A micro servo turns the tool of a small robot, and two of these hold it, one at each ear, between side plates 25 mm apart. M3 screws come in through the plates at both ends; their slots let the pair sit 27.1 to 28.6 mm apart. The servo's ears are 2 mm thick, with one hole each, 28 mm apart and midway between the plates, for M2 × 6 screws. Its case, which passes between the pair, can be up to 22.8 mm long. Tool and load weigh about 1.5 N. Pupils take the screws out and put them back several times. That comes to 3,000 pieces a year.

A hexagon bar gives the ear a flat to sit on and needs no shaping along its length. I saw 4.7 mm brass to 25 mm; brass taps cleanly and stands repeated screwing.

Each end has an M3 thread 7.5 mm deep. The drill stops at 10.5 mm, which leaves 4 mm solid in the middle for an M2 thread across the bar. The servo's screw fills 4 mm of it.

That thread goes through two flats, so a corner points at the servo's case. The bar is 5.4 mm over its corners. With the thread in the centre, the pair would stand 28 mm apart and leave 22.6 mm, too little for a 22.8 mm case. I put the thread 0.3 mm off centre, toward the case. The bars then stand 28.6 mm apart and leave 23.2 mm, about 0.2 mm at each end.

The model, in CadQuery:

```python
"""Wrist bar. Joins the side plates and takes one ear of the micro servo."""

import math
import cadquery as cq

T = 2.0
TAP_DRILL = {2: 1.6, 3: 2.5, 4: 3.3}
DRILL_ANGLE = 118
F684 = dict(bore=4, outside=9, width=4, inner=5.6, flange=10.3, lip=1.0, corner=0.1)
PROUD4 = F684["width"] - F684["lip"] - T
SHIM = 0.5
HEX_AF, HEX_CHAMFER = 4.7, 0.3
HEX_CORNERS = HEX_AF / math.cos(math.radians(30))
FOREARM_GAP = 18
STANDOFF_THREAD, STANDOFF_DRILL = 7.5, 10.5
BAR_OFFSET = 0.3  # each bar's M2 thread lies this far toward the servo, so that its corner clears the case
PIVOT_GAP = PROUD4 + SHIM
ARM_GAP = FOREARM_GAP + 2 * (T + PIVOT_GAP)


def holes(plane, points, d):
    """Through holes, square to the plane they are placed on."""
    return cq.Workplane(plane).pushPoints(points).circle(d / 2).extrude(HEX_AF, both=True)


length = ARM_GAP
cross_hole = True

post = (
    cq.Workplane("XY")
    .circle(HEX_CORNERS / 2 + 0.02)
    .extrude(length)
    .edges("%CIRCLE")
    .chamfer(HEX_CHAMFER + 0.02)
    .intersect(cq.Workplane("XY").polygon(6, HEX_CORNERS).extrude(length))
)

core = TAP_DRILL[3] / 2
point = core / math.tan(math.radians(DRILL_ANGLE / 2))
bore = (
    cq.Workplane("XZ")
    .polyline(
        [
            (0, 0),
            (3 / 2, 0),
            (3 / 2, STANDOFF_THREAD),
            (core, STANDOFF_THREAD),
            (core, STANDOFF_DRILL - point),
            (0, STANDOFF_DRILL),
        ]
    )
    .close()
    .revolve(360, (0, 0, 0), (0, 1, 0))
)
post = post.cut(bore).cut(bore.mirror("XY", (0, 0, length / 2)))

if cross_hole:
    post = post.cut(holes("XZ", [(BAR_OFFSET, length / 2)], 2))

result = post
```
